- Joins a pallet truck's tiller head to its tilting pivot, and carries the head's cable inside, 6 thick.
- Datum: the tilt pin, 16 across, with x along the arm.
- It tilts between two cheeks 51 apart.
- A fixed stop bar, 14 across, lies 37 from the pin. It is at 60° to the arm when upright and at 120° when fully down. The arm must land on it at both ends.
- The head's steel plate, 72 wide and 6 thick, butts against the arm's upper end at x = 180. The plate leans 24° from the arm's line. Two gussets under the plate, 4 thick and 50 apart over their outer faces, butt against the same end and are welded to it. They reach 22 below the plate's middle.
- Worst load: 300 N on the head, 450 from the pin, against the stop. That puts 7.3 kN on the bar.
- Needed: 200 a year.

A hollow arm hides the cable and gives flat faces to weld to, so I choose 50 x 50 x 3 square tube in S355. It runs between the cheeks with 0.5 a side.

The tube's face lies 25 from the pin, and with the bar's own 7 that makes the 32 at which the bar stands off the arm's line. So one face meets the bar at both ends of the tilt, 18.5 ahead of the pin when upright and 18.5 behind it when down. The tube therefore runs on 28 past the pin, to give the second contact a full seat.

The shove bends the tube by some 130 N m, only about 17 MPa. The pin's hole is a harder place: 7.6 kN on two 3 walls is 79 MPa, with no bush, so wear there needs watching.

The saw cuts the upper end at 24°, which makes it square to the head's plate. Then the pin's hole is reamed through both walls.

The plate's end crosses the tube's open mouth and meets only its two side walls, so the gussets, in line with those walls, must share the load. There the shove bends the joint by some 83 N m. On two strips 3 x 25 that is about 130 MPa, the most in the arm, which S355 bears if the weld goes right through the walls.

The cable leaves by the lower end and bends round its edge at every tilt. As sharp as the saw leaves it, that edge can chafe the cable through, so I round it by 1, inside and out. The rounding ends 8.5 short of the bar's second contact, which keeps its full seat.

The model, in CadQuery:

```python
"""Tiller arm. Along x from its pivot; the upper end is mitred square to the head."""

import math
import cadquery as cq


def tan(angle):
    return math.tan(math.radians(angle))


PIN_D = 16
ARM_ANGLE, ARM_L, ARM_TAIL, ARM_W, ARM_WALL, GRIP_ANGLE = 62, 180, 28, 50, 3, 38
MOUTH_R = 1  # on the lower end's edges, inside and out: the cable bends round them


def bar(side, corner_r):
    return (
        cq.Workplane("YZ", origin=(-ARM_TAIL, 0, 0))
        .rect(side, side)
        .extrude(ARM_TAIL + ARM_L + ARM_W)
        .edges("|X")
        .fillet(corner_r)
    )


mitre = ARM_W * tan(ARM_ANGLE - GRIP_ANGLE)
beyond_mitre = (
    cq.Workplane("XZ")
    .polyline([
        (ARM_L - mitre, -ARM_W),
        (ARM_L + 2 * ARM_W, -ARM_W),
        (ARM_L + 2 * ARM_W, ARM_W),
        (ARM_L + mitre, ARM_W),
    ])
    .close()
    .extrude(ARM_W, both=True)
)
pin = cq.Workplane("XZ").circle(PIN_D / 2).extrude(ARM_W / 2 + 1, both=True)

result = (
    bar(ARM_W, 2 * ARM_WALL)
    .cut(bar(ARM_W - 2 * ARM_WALL, ARM_WALL))
    .cut(beyond_mitre)
    .cut(pin)
    .faces("<X")
    .edges()
    .fillet(MOUTH_R)
)
```
